Fixed half of a drone's folding arm, between the body and the hinge. Positions are measured from its inner end.
- Two body clamps, 30.05 mm bore and 8 mm wide, hold it at 10 and 70 mm.
- An M3 retaining screw enters from above at 10 mm.
- The hinge's spigot, 27.7 mm in diameter and 28 mm long, is bonded into the outer end; its shoulder meets the part at 195 mm.
- Two M3 countersunk screws (6.7 mm heads) enter the spigot from the sides at 182 mm and must not stand proud.
- A rotor pulls up with 110 N at 608 mm.
- A cable about 9 mm across is drawn through.
- Outdoors, wet with spray. Low mass matters.
- 1,800 a year.

Clamps and spigot settle a tube of 30 mm outside and 28 mm inside, which leaves 0.15 mm for adhesive round the spigot. The remaining question is whether a 1 mm wall is strong enough. Bending peaks at the outer clamp's far edge, 74 mm from the inner end: 110 N × 534 mm = 59 N·m, or 92 MPa on a section modulus of 639 mm³. 7075-T6 takes that several times over, at 50 g a piece.

It is sawn to 195 mm, drilled in a jig, deburred so that its ends don't cut the cable, and anodised against the spray. The 3.1 mm retaining hole goes through the top wall only, near the free inner end, where there is almost no bending. The cross-screw holes are in the sides, close to the neutral axis of the upward load. Their countersinks open to 7.6 mm, so the flat heads sit 0.45 mm below the tube's crown. The round surface drops 0.38 mm by a head's edge, which leaves the edges 0.07 mm below it; from a 7.2 mm countersink they would stand 0.13 mm proud, which the brief forbids. The heads reach into the spigot, so the hinge's designer is asked to cut its countersinks 0.2 mm deeper too, to 5.3 mm across at the spigot's surface.

The part in CadQuery (millimetres):

```python
"""Inner tube, along x with z up. x = 0 is at the hinge, and the inner end is at x = -218."""

import cadquery as cq

M3_CLOSE = 3.1
CLAMP_R = (104, 164)
TUBE_START = 94
TUBE_D, TUBE_WALL = 30, 1
HINGE_R = 312
FORK_L = 23
CROSS_SCREWS, CROSS_SEAT = (-36, 33), 14.55  # the heads' edges too lie below the round surface

INNER_TUBE = (TUBE_START - HINGE_R, -FORK_L)
CROSS_SINK = 6.7 + 2 * (TUBE_D / 2 - CROSS_SEAT)
CLEARANCE = 1  # the countersinks start this far outside the tube


def cross_holes(tube, x):
    """Countersunk M3 from both sides: the heads reach through the tube's wall into the spigot."""
    y = TUBE_D / 2 + CLEARANCE
    for plane, side in (("ZX", 1), ("XZ", -1)):
        tube = tube.copyWorkplane(cq.Workplane(plane, origin=(x, side * y, 0))).cskHole(
            3, CROSS_SINK + 2 * CLEARANCE, 90, depth=y
        )
    return tube


def arm_tube(start, end):
    return (
        cq.Workplane("YZ", origin=(start, 0, 0))
        .circle(TUBE_D / 2)
        .circle(TUBE_D / 2 - TUBE_WALL)
        .extrude(end - start)
    )


def make_inner_tube():
    tube = cross_holes(arm_tube(*INNER_TUBE), CROSS_SCREWS[0])
    clamp_hole = (
        cq.Workplane("XY", origin=(CLAMP_R[0] - HINGE_R, 0, 0))
        .circle(M3_CLOSE / 2)
        .extrude(TUBE_D)
    )
    return tube.cut(clamp_hole)


result = make_inner_tube()
```
